A drone's battery pack drops into this holder from above and plugs in at the bottom. 400 a year.

Datum: frame centre, at mid-height; x across, y aft, z up, in mm.

- Pack: 173 (x) x 110 (y) x 243 high, 85 N, three times that on landing; centred at y = 140, within 30 of z = 0; at most 1 of play a side.
- It stands on 6 mm pads.
- Supports: plates with tops at z = 23 and inner edges at x = ±95, which forward of y = 128 slant out to ±121 at y = 100; M5 bolts at x = ±141, y = 110 and 150. Other bolt heads start at y = 157.
- Room: y = 75 to 198, to 202 between z = -12 and 0, and free aft below z = -40; below z = -38, 179 wide. Aft of y = 116 a cover's edge stands at z = 25.2, over x = ±93 to ±95.
- Socket under the pack at y = 176: body 34 x 16, M3 screws 46 apart.
- A 20 mm strap passes the supports at x = ±102, y = 103.
- An M5 stud for a cable clip on the back, x = 16, z = -118.
- Splashes.

The pack has to hang between two supports, so a U of sheet with outward flanges does the job in one piece. It is 2 mm 5052-H32, which takes tight bends and resists splashes. Laser-cutting and bending need no special tool at 400 a year.

The floor lies at z = -130, which puts the pack's centre at -2.5. The sides stand 174 mm apart. Two lips at the floor and four tabs higher up stand 111 mm apart, so the pack has 0.5 mm of play on every side. The bends between sides and tabs have an inside radius of 2 mm, so the pack's upright edges must be rounded to 2 mm or more; square ones would foul there by 0.1 mm. Lips and tabs lean out 20° at their tops, and the sides widen by 4 mm each from z = 6 upward, to guide a pack lowered by hand.

Outside x = ±101 the flanges end at y = 156.5, short of the neighbouring bolt heads. They have slots for the strap. The floor is cut out for the socket, and floor and sides have windows that save mass. A 5 mm hole in the rear lip takes the stud.

The model, in FreeCAD:

```python
"""Battery tray. Hangs by its flanges on the supports' M5 bolts. Its sides, two lips at the floor and four tabs at the frame's level locate the pack, each with a lead-in."""

import math
import FreeCAD as App
import Part
from FreeCAD import Vector


def sin(degrees):
    return math.sin(math.radians(degrees))


def cos(degrees):
    return math.cos(math.radians(degrees))


CLEAR = {3: 3.4, 4: 4.5, 5: 5.5}  # clearance holes for metric screws
BOX_W = 20
BOX_H = 40
RAIL_X = 141
RAIL_BOLTS = (110, 150)
RAIL_OUT = RAIL_X + BOX_W / 2
PLATE_T = 3
PLATE_Z = BOX_H / 2 + PLATE_T
PACK_W = 173
TRAY_X, TRAY_T, TRAY_Y, TRAY_FLOOR, TRAY_FLARE = PACK_W / 2 + 0.5, 2, (86.5, 193.5), -130, (4, 6)  # the sides widen by 4 from 6 upward
TRAY_FLANGE_END, TRAY_RIM = 156.5, (101, 191)
TRAY_LIP_W, TRAY_LIP_TOP, TAB_W, TAB_Z, LEAD_CLIP_Z = 160, -104, 26, (-42, -12), -118
FLARE, LIP_FLARE, TAB_FLARES = 20, 12, (15, 10)  # lead-ins: their angle, their length on the lips and on the front and rear tabs
TRAY_BACK = TRAY_Y[1] + 2 * TRAY_T
SEAT_X = 73
STRAP_AT = (102, 103)
STRAP_W = 20
INLET_Y = 176
INLET_BODY = (34, 16)
INLET_SCREWS = 46
LEAD_CLIP = (16, 1.4, 12, 16, 5.3)  # P-clip: bore, band, width, reach to the stud, hole


def symmetric(points):
    """An outline from its right half."""
    return points + [(-x, y) for x, y in reversed(points) if x]


def strip(points, thickness, radius):
    """Section of bent sheet along a centre line."""
    bend = radius + thickness / 2
    ways = [(b - a).normalize() for a, b in zip(points, points[1:])]
    normal = ways[0].cross(ways[1]).normalize()
    sides, ends = [], []
    for offset in (thickness / 2, -thickness / 2):
        edges = []
        first = start = points[0] + normal.cross(ways[0]) * offset
        for corner, u, v in zip(points[1:-1], ways, ways[1:]):
            half = u.getAngle(v) / 2
            reach = bend * math.tan(half)
            inward = (v - u).normalize()
            across = normal.cross(u + v).normalize()
            a = corner - u * reach + normal.cross(u) * offset
            middle = corner + inward * (bend / math.cos(half) - bend) + across * offset
            b = corner + v * reach + normal.cross(v) * offset
            edges += [Part.LineSegment(start, a).toShape(), Part.Arc(a, middle, b).toShape()]
            start = b
        last = points[-1] + normal.cross(ways[-1]) * offset
        edges.append(Part.LineSegment(start, last).toShape())
        sides.append(edges)
        ends.append((first, last))
    (first_a, last_a), (first_b, last_b) = ends
    return Part.Face(Part.Wire(
        sides[0] + [Part.LineSegment(last_a, last_b).toShape()]
        + sides[1][::-1] + [Part.LineSegment(first_b, first_a).toShape()]))


def flared(y, start, top, way, length):
    """Centre line of an upright wall whose top leans away from the pack."""
    return [start, (y, top), (y + way * length * sin(FLARE), top + length * cos(FLARE))]


def rounded(box, depth, radius):
    """The box with its edges of length depth rounded."""
    return box.makeFillet(radius, [e for e in box.Edges if abs(e.Length - depth) < 1e-6])


def slot(x, y, z, length, width, depth):
    """A slot along y, centred on x and y, from z upward."""
    r, h = width / 2, (length - width) / 2
    a, b = Vector(x + r, y - h, z), Vector(x + r, y + h, z)
    c, d = Vector(x - r, y + h, z), Vector(x - r, y - h, z)
    wire = Part.Wire([
        Part.LineSegment(a, b).toShape(),
        Part.Arc(b, Vector(x, y + h + r, z), c).toShape(),
        Part.LineSegment(c, d).toShape(),
        Part.Arc(d, Vector(x, y - h - r, z), a).toShape(),
    ])
    return Part.Face(wire).extrude(Vector(0, 0, depth))


side, top, low, (near, far) = TRAY_X + TRAY_T / 2, PLATE_Z + TRAY_T / 2, TRAY_FLOOR - TRAY_T / 2, TRAY_Y
section = symmetric([(RAIL_OUT - 1, top), (side + TRAY_FLARE[0], top), (side, TRAY_FLARE[1]), (side, low)])
tray = strip([Vector(x, far, z) for x, z in section], TRAY_T, TRAY_T).extrude(Vector(0, near - far, 0))
room = symmetric([(RAIL_OUT, far), (RAIL_OUT, TRAY_FLANGE_END), (TRAY_RIM[0], TRAY_FLANGE_END), TRAY_RIM])  # for the other bolts' heads
room = Part.makePolygon([Vector(x, y, 0) for x, y in room + room[:1]])
tray = tray.cut(Part.Face(room).extrude(Vector(0, 0, BOX_H)))

walls = []
for edge, way, length in zip(TRAY_Y, (-1, 1), TAB_FLARES):
    wall = edge + way * 1.5 * TRAY_T
    lip = [(edge - way * 2, low)] + flared(wall, (wall, low), TRAY_LIP_TOP, way, LIP_FLARE)
    walls.append(strip([Vector(-TRAY_LIP_W / 2, y, z) for y, z in lip], TRAY_T, TRAY_T).extrude(Vector(TRAY_LIP_W, 0, 0)))
    for sx in (1, -1):
        tab = [(sx * (TRAY_X - TAB_W), wall), (sx * side, wall), (sx * side, edge - way * 2)]
        walls.append(strip([Vector(x, y, TAB_Z[0]) for x, y in tab], TRAY_T, TRAY_T).extrude(Vector(0, 0, TAB_Z[1] - TAB_Z[0])))
        lead_in = flared(wall, (wall, TAB_Z[0]), TAB_Z[1] + TRAY_T, way, length)
        walls.append(strip([Vector(sx * (TRAY_X - TAB_W), y, z) for y, z in lead_in], TRAY_T, TRAY_T)
                     .extrude(Vector(sx * (TAB_W - 3 * TRAY_T), 0, 0)))
tray = tray.multiFuse(walls).removeSplitter()

window = Part.makeBox(2 * RAIL_X, 76, 60, Vector(-RAIL_X, (near + far) / 2 - 38, (TRAY_FLOOR + TAB_Z[0]) / 2 - 30))
cuts = [rounded(window, 2 * RAIL_X, 10)]

under = TRAY_FLOOR - TRAY_T
inlet_w, inlet_h = INLET_BODY[0] + 0.4, INLET_BODY[1] + 0.4
cuts.append(Part.makeBox(inlet_w, inlet_h, TRAY_T, Vector(-inlet_w / 2, INLET_Y - inlet_h / 2, under)))
for sx in (1, -1):
    opening = Part.makeBox(54, 60, TRAY_T, Vector(sx * (SEAT_X - 7) / 2 - 27, near + 42 - 30, under))
    cuts.append(rounded(opening, TRAY_T, 8))
    cuts.append(Part.makeCylinder(CLEAR[3] / 2, TRAY_T, Vector(sx * INLET_SCREWS / 2, INLET_Y, under)))
    cuts.append(slot(sx * STRAP_AT[0], STRAP_AT[1], PLATE_Z, STRAP_W + 4, 3, TRAY_T))
    for y in RAIL_BOLTS:
        cuts.append(Part.makeCylinder(CLEAR[5] / 2, TRAY_T, Vector(sx * RAIL_X, y, PLATE_Z)))
cuts.append(Part.makeCylinder(5 / 2, 2 * TRAY_T, Vector(LEAD_CLIP[3], TRAY_BACK, LEAD_CLIP_Z), Vector(0, -1, 0)))  # for a flush stud

result = tray.cut(cuts).removeSplitter()
Part.show(result)
```
